Dust leaves a robot vacuum's bin through a hole in its floor, 78 mm wide and 47.8 mm long, and this door shuts it. Take the hinge axis as datum: it lies 2.3 mm above the bin's underside, and the hole runs from 7.2 to 55 mm behind it. Two snap seats for 2.2 mm pins lie 31.5 mm to either side of the hole's middle, each 6 mm long. The sealing face is 3.2 mm above the underside, and a foam strip 2.1 mm high is to be squeezed by a quarter to a third. A fixed bar, 64.5 to 65.8 mm behind the axis and with its top 10.3 mm above the underside, is there to latch on to; a fingertip reaches it from behind. The bar is 3 mm high and 24 mm long, its middle lies 3.5 mm to the robot's right of the hole's middle, and a wall stands 2.2 mm in front of it. The door must lie flush underneath, swing down 120°, and hold against 8 kPa of suction inside and the weight of the dust. One goes into each of 100,000 robots a year.

Suction helps here: 78 × 47.8 mm at 8 kPa pulls the door shut with 30 N. The latch only carries dust and foam, so one hook is enough.

The plate is 1.7 mm thick. That leaves 1.5 mm for the 2.1 mm strip, a squeeze of 29 %. A rim rises into the hole with 1.8 mm of play all round. It stiffens the plate and keeps grit off the foam.

The hinge pins are moulded on, each held between two small arms, and snap into their seats, so there is no loose pin to lose. The hook's leg is 0.7 mm thick and about 8.7 mm long, with a 1.1 mm barb that overlaps the bar by 0.6 mm. The barb sits 8 mm above the hinge axis, so it also swings 0.4 mm back as it drops past the bar. To free it, the leg bends by 0.6 + 0.4 = 1.0 mm: 1.5 × 0.7 × 1.0/8.7² = 1.4 % strain. This is still near the 1.5 % or so that PC-ABS bears in daily use, so its life must be tested, shutting as well as opening. A leg 1.3 mm thick would strain 1.5 × 1.3 × 1.0/8.7² = 2.6 %; the tab at its root gives a little, but not enough to count on. The bent leg clears the wall in front by about 0.3 mm, where one 1.3 mm thick and 0.6 mm taller would meet it about when the barb leaves the bar.

For the door to click shut, the leg's top must pass in front of the bar, which begins at 64.5 mm. So the ramp above the barb runs forward until only 0.2 mm of flat is left. The top's back edge lies 63.6 mm behind the axis and 10.45 mm above it, and reaches the bar's underside, 5 mm above the axis, at √(63.6² + 10.45² − 5²) = 64.26 mm. That is 0.2 mm in front of the bar, and the ramp does the rest. A back edge at 64.1 mm and 11.05 mm would get there at √(64.1² + 11.05² − 5²) = 64.85 mm, and stub against the bar. The ramp goes 1.5 mm forward in 2 mm of height, 37° from upright: PC-ABS drags on PC-ABS, and a ramp much flatter than that could jam. The tab ends flush with the leg's back, so that the barb moulds without a slide.

The door is injection moulded without slides; the parting steps up to the middle of the pins.

CAD program (OpenSCAD, mm):

```openscad
/*
Dust door. It swings down on two pins; a finger in the bin's pocket pushes its hook off the bar.

Places count from the robot's middle and the floor it stands on: x to its left, y to its rear, z up.
The hinge axis is at y = 67.6, z = 14.5, the bin's underside at z = 12.2, the hole's middle at x = 3.5 and the bar's at x = 0.
*/

$fn = 96;
eps = 0.01;

DRAFT = 0.6;
SIDES = [1, -1];  // left, right

// boxes are [x0, x1, y0, y1]
BIN_Z = 12.2;
DUST_FLOOR = 18;
DUST_HOLE = [-35.5, 42.5, 74.8, 122.6];
DUST_DOOR = [-40.4, 47.4, 71, 127.4];
DUST_DOOR_TOP = 13.9;
DUST_HINGE = [67.6, 14.5];
DUST_HINGE_X = [-28, 35];
DUST_PIN_D = 2.2;
LATCH_BAR = [132.1, 133.4, 19.5, 22.5];

leg = LATCH_BAR[0] - 0.5;  // the leg is thin, as it bends 1.0 to pass the bar
catch = LATCH_BAR[3] + 0.05;

function grown(box, by) = [box[0] - by, box[1] + by, box[2] - by, box[3] + by];

module rect(box, r = 0) {
    inner = grown(box, -r);
    offset(r = r)
        translate([inner[0], inner[2]])
            square([inner[1] - inner[0], inner[3] - inner[2]]);
}

// An outline in (y, z), drawn along x.
module across(start, end) {
    translate([min(start, end), 0, 0])
        rotate([90, 0, 90])
            linear_extrude(abs(end - start))
                children();
}

// A rounded box from start to end, its sides leaning in by the draft. It reaches eps back past its start.
module drafted(box, r, start, end, draft) {
    height = abs(end - start);
    inner = grown(box, -r);
    hull()
        for (x = [inner[0], inner[1]], y = [inner[2], inner[3]])
            translate([x, y, start])
                mirror([0, 0, end < start ? 1 : 0])
                    translate([0, 0, -eps])
                        cylinder(h = height + eps, r1 = r + eps * tan(draft), r2 = r - height * tan(draft));
}

// A bar along y that narrows upwards by the draft, its foot eps below the door's top.
module ridge(width, y0, y1, top, draft) {
    foot = width / 2;
    head = foot - (top - DUST_DOOR_TOP) * tan(draft);
    translate([0, y1, 0])
        rotate([90, 0, 0])
            linear_extrude(y1 - y0)
                polygon([
                    [-foot, DUST_DOOR_TOP - eps], [foot, DUST_DOOR_TOP - eps], [foot, DUST_DOOR_TOP],
                    [head, top], [-head, top], [-foot, DUST_DOOR_TOP]
                ]);
}

module panel() {
    difference() {
        union() {
            translate([0, 0, BIN_Z])
                linear_extrude(DUST_DOOR_TOP - BIN_Z) {
                    rect(DUST_DOOR, r = 2);
                    rect([-8, 8, DUST_DOOR[3] - 1, leg]);
                }
            drafted(grown(DUST_HOLE, -1.8), 3, DUST_DOOR_TOP, DUST_FLOOR, 5);  // a rim that stiffens it and keeps dirt off the seal
        }
        drafted(grown(DUST_HOLE, -3), 1.8, DUST_FLOOR, DUST_DOOR_TOP, 5);
    }
    ridge(1.2, DUST_HOLE[2] + 2.5, DUST_DOOR[3] - 7.3, DUST_FLOOR - 0.5, 1);
}

module hinge(x) {
    for (s = SIDES)
        across(x + 3.3 * s, x + 5.8 * s)
            hull() {
                translate(DUST_HINGE) circle(1.7);
                translate([DUST_DOOR[2] + 0.2, (BIN_Z + DUST_DOOR_TOP) / 2]) circle(0.8);
            }
    across(x - 3.4, x + 3.4)
        translate(DUST_HINGE) circle(d = DUST_PIN_D);
}

module hook() {
    intersection() {
        across(-6, 6)
            polygon([
                [leg - 0.7, DUST_DOOR_TOP - eps],
                [leg, DUST_DOOR_TOP - eps],
                [leg, catch],
                [leg + 1.1, catch],
                [leg + 1.1, catch + 0.4],
                [leg - 0.4, catch + 2.4],
                [leg - 0.6, catch + 2.4]
            ]);
        ridge(10, leg - 4, leg + 4, catch + 3, DRAFT);
    }
}

union() {
    panel();
    for (x = DUST_HINGE_X)
        hinge(x);
    hook();
}
```
